A pellet hopper stands on a steel shelf, which sticks out from an upright back plate on a machine's ram. This part braces the corner under the shelf. Datum is the corner itself: the shelf goes 182 mm forward, the back plate 130 mm down. The full hopper, about 400 N, acts 84 mm forward and 258 mm to the right of the brace. Heads of the back plate's mounting screws end 19 mm to the left of the brace's middle, and a key must reach them. Both plates are 12.7 mm weldable steel. Ten a year.

A triangular plate in the corner stops the shelf from nodding as the ram moves. It is laser-cut from 12.7 mm S235, the same thickness as both plates it joins, and welded along its two straight edges.

It runs 177 mm forward and 125 mm down, 5 mm short of each plate's edge, so there is a ledge for the end of the weld. The two tips are cut to 10 mm noses, since a sharp point would burn away in welding.

The inner corner is clipped by 15 mm along each edge, because the shelf is welded to the back plate along this corner. With a square corner, the gusset would ride on that weld, and at 6 mm it would stand 3 mm off both plates. The clip leaves a root 110 mm deep.

The hopper's forward moment is 400 N x 84 mm = 34 N m. On the 110 mm deep root that is only 1.3 MPa, so the size comes from bracing nearly the whole corner and not from strength. About 13 mm stays free to the nearest screw head. The sideways moment is left to the shelf and back plate.

CAD program (FreeCAD, mm):

```python
"""Shelf gusset, drawn lying flat: the origin is the corner, -X is forward and -Y is down."""

import FreeCAD as App
import Part
from FreeCAD import Vector

PLATE_13 = 12.7
SHELF_DEPTH = 195
SHELF_BACK = 130
CORNER_CLIP = 15  # clears the weld between shelf and back plate


def outline(*points, z=0):
    return Part.Face(Part.makePolygon([Vector(x, y, z) for x, y in points + points[:1]]))


profile = outline(
    (-CORNER_CLIP, 0),
    (PLATE_13 + 5 - SHELF_DEPTH, 0),
    (PLATE_13 + 5 - SHELF_DEPTH, -10),
    (-10, 5 - SHELF_BACK),
    (0, 5 - SHELF_BACK),
    (0, -CORNER_CLIP),
    z=-PLATE_13 / 2,
)
result = profile.extrude(Vector(0, 0, PLATE_13))

Part.show(result)
```
